The tray of a specimen gimbal rolls on two stub shafts, and the front one also carries its clamp. With z = 0 at the inner face of the tray's 8 mm end plate, which has a 12 mm bore and three M4 threads on a 24 mm circle, the stack outward is a plain bush of 12 mm bore from z = 13 to 25 mm, a dial of the same bore from 27 to 55.5 mm that must turn with the tray, and an M8 clamp nut that seats at 59 mm and is threaded 12 mm deep. The nut pulls with 1,010 N through springs, the dial passes on about 5.4 N m, and the bush carries 70 N; one stub is made a year.

Pull, torque and side load all run through a 12 mm shaft, so I turn it from quenched and tempered 42CrMo4 and nickel-plate it.

A flange of 34 × 4 mm bears on the end plate's inner face. The clamp's pull goes straight into the plate there, and the three M4 screws only stop the stub from turning.

The shaft is 11.95 mm across, to run in the bush. A 4 mm key drives the dial. Its seat lies between z = 33 and 49 mm, inside the dial and clear of the bush, whose running surface stays whole.

The M8 end reaches z = 69.5 mm, which gives the nut about 10 mm of thread. The full diameter stops 3 mm short of the dial's face, so the nut always presses on the dial. The weakest section is the 6 mm thread relief: 1,010/28.3 = 36 MPa.

The part in OpenSCAD (millimetres):

```openscad
// Front stub.

$fn = 96;
eps = 0.01;

M4_CLEAR = 4.5;
RUN = 0.05;
LEAD_IN = 0.5;
FRAME_L = 610;
CHANNEL = 20;
LUG_T = 14;
LUG_INSET = 2;
END_LUG_X = FRAME_L / 2 - CHANNEL + LUG_INSET;
STUB_D = 12;
STUB_FLANGE = [34, 4];
STUB_PCD = 24;
STUB_KEY = [4, 4, 16];
DIAL_T = 24;
DIAL_BOSS = [44, 1.5];
FRICTION_WASHER_T = 4;
TRAY_L = 566;
HANGER_T = 8;
HANGER_X = TRAY_L / 2 - HANGER_T;

DIAL_SEAT = END_LUG_X + LUG_T + FRICTION_WASHER_T - HANGER_X;
DIAL_FACE = DIAL_SEAT + DIAL_T + DIAL_BOSS[1];
STUB_KEY_Z = DIAL_SEAT + 11;
STUB_KEY_SUNK = 2.5;
STUB_THREAD_D = 8;
STUB_THREAD_L = 14;
STUB_THREAD_CHAMFER = 0.8;
FRONT_STUB_RELIEF = [6, DIAL_FACE - 3, DIAL_FACE - 0.5];  // diameter, low, high

module stub_outline() {
    flange_r = STUB_FLANGE[0] / 2;
    shaft_r = (STUB_D - RUN) / 2;
    relief_r = FRONT_STUB_RELIEF[0] / 2;
    thread_r = STUB_THREAD_D / 2;
    shoulder = FRONT_STUB_RELIEF[1];
    top = DIAL_FACE + STUB_THREAD_L;

    polygon([
        [0, -STUB_FLANGE[1]],
        [flange_r - LEAD_IN, -STUB_FLANGE[1]],
        [flange_r, -STUB_FLANGE[1] + LEAD_IN],
        [flange_r, 0],
        [shaft_r, 0],
        [shaft_r, shoulder - LEAD_IN],
        [shaft_r - LEAD_IN, shoulder],
        [relief_r, shoulder],
        [relief_r, FRONT_STUB_RELIEF[2]],
        [thread_r, FRONT_STUB_RELIEF[2]],
        [thread_r, top - STUB_THREAD_CHAMFER],
        [thread_r - STUB_THREAD_CHAMFER, top],
        [0, top]
    ]);
}

// A round-ended key seat on the +x side of a shaft.
module key_seat(floor_x, z, key) {
    translate([floor_x, 0, z])
        rotate([0, 90, 0])
            linear_extrude(5)
                hull()
                    for (side = [-1, 1])
                        translate([side * (key[2] - key[0]) / 2, 0])
                            circle(d = key[0]);
}

difference() {
    rotate_extrude() stub_outline();

    key_seat(STUB_D / 2 - STUB_KEY_SUNK, STUB_KEY_Z, STUB_KEY);

    for (k = [0:2])
        rotate([0, 0, -90 + 120 * k])
            translate([STUB_PCD / 2, 0, -STUB_FLANGE[1] - eps])
                cylinder(d = M4_CLEAR, h = STUB_FLANGE[1] + 2 * eps);
}
```
